Each arm of a folding drone has a fixed inner member between the frame and the fold. All distances are from the aircraft's centre, along the arm.

- A frame clamp with a 40 mm round bore grips it from 138 to 182 mm.
- The fold's socket, 40.1 mm in bore, takes it from 310 mm to a stop at 371.5 mm.
- A 3 mm pin from above locks it at 160 mm, and another at 318 mm. Neither pin may reach the inside. The outer one is 5 mm long and enters through the socket and its clamp ring, whose top is 3.2 mm above the tube.
- An 8 mm hose and three thinner leads pass through it. They coil round a radius of 13.5 mm.
- Rotor thrust is up to 162 N upward at 800 mm.
- Nothing may come nearer the centre than 110 mm.
- Wet, outdoor use.

Yearly need: 4,000.

The sockets fix the outside at 40 mm. The coiled hose needs 2 × (13.5 + 4) = 35 mm inside. That leaves the wall to choose, up to 2.5 mm.

Bending peaks where the arm leaves the frame clamp: 162 N × (800 − 182) mm = 100 N m. A 1.5 mm wall in 6061-T6 carries it at 59 MPa. At the outer pin hole the moment is 78 N m, or 46 MPa, and the hole can treble that to about 140 MPa. A 1 mm wall would bring it to 200 MPa, which leaves little margin for a load that repeats on every flight. The 37 mm bore leaves the hose 1 mm to spare all round.

The tube is sawn to 235.5 mm. It meets the fold's stop and stands 2 mm past the clamp's inner face. Two 3 mm holes are drilled through the top wall only, 24 and 182 mm from the inner end. Both ends and both holes are deburred inside, so that they can't cut the hose or the leads. It is anodised against the wet.

The outer pin is too long to be driven flush: it has 3.2 + 1.5 = 4.7 mm down to the bore, and its 5 mm would stand 0.3 mm inside. So it is driven with a punch whose face is recessed by 0.6 mm: the punch stops on the clamp ring and leaves the pin that much proud. This keeps its tip 0.3 mm short of the bore and still 1.2 mm deep in the tube's wall.

The model, in FreeCAD:

```python
"""Inner tube. z runs outward from its inner end, which lies 136 mm from the aircraft's centre; its top is toward -x."""

import FreeCAD as App
import Part
from FreeCAD import Vector

HINGE_R = 385  # centre to each fold
TUBE_D, TUBE_WALL = 40, 1.5
LINER_T = 1.5
WEB = 12
FORK_L = 75
TONGUE_L = 91
RING_W = 16
RING_X = (RING_W / 2 - FORK_L, TONGUE_L - RING_W / 2)
LOCK_PIN_D = 3  # the outer pin is left 0.6 mm proud of its clamp ring, to stay out of the bore
ROOT_R = 160
ROOT_L = 44

INNER_START, INNER_END = ROOT_R - ROOT_L / 2 - 2, HINGE_R - WEB - LINER_T


def tube_hole(r, start, d, side=1):
    """A hole in a tube's top (side 1) or bottom wall. A tube lies along z with its top toward -x."""
    at = Vector(-side * (TUBE_D / 2 + 1), 0, r - start)
    return Part.makeCylinder(d / 2, 1 + TUBE_WALL + d / 4, at, Vector(side, 0, 0))


INNER_HOLES = [tube_hole(r, INNER_START, LOCK_PIN_D) for r in (ROOT_R, HINGE_R + RING_X[0])]
d = TUBE_D
wall = TUBE_WALL
length = INNER_END - INNER_START
holes = INNER_HOLES

part = Part.makeCylinder(d / 2, length)
part = part.cut(Part.makeCylinder(d / 2 - wall, length))
part = part.cut(holes)

result = part
Part.show(result)
```
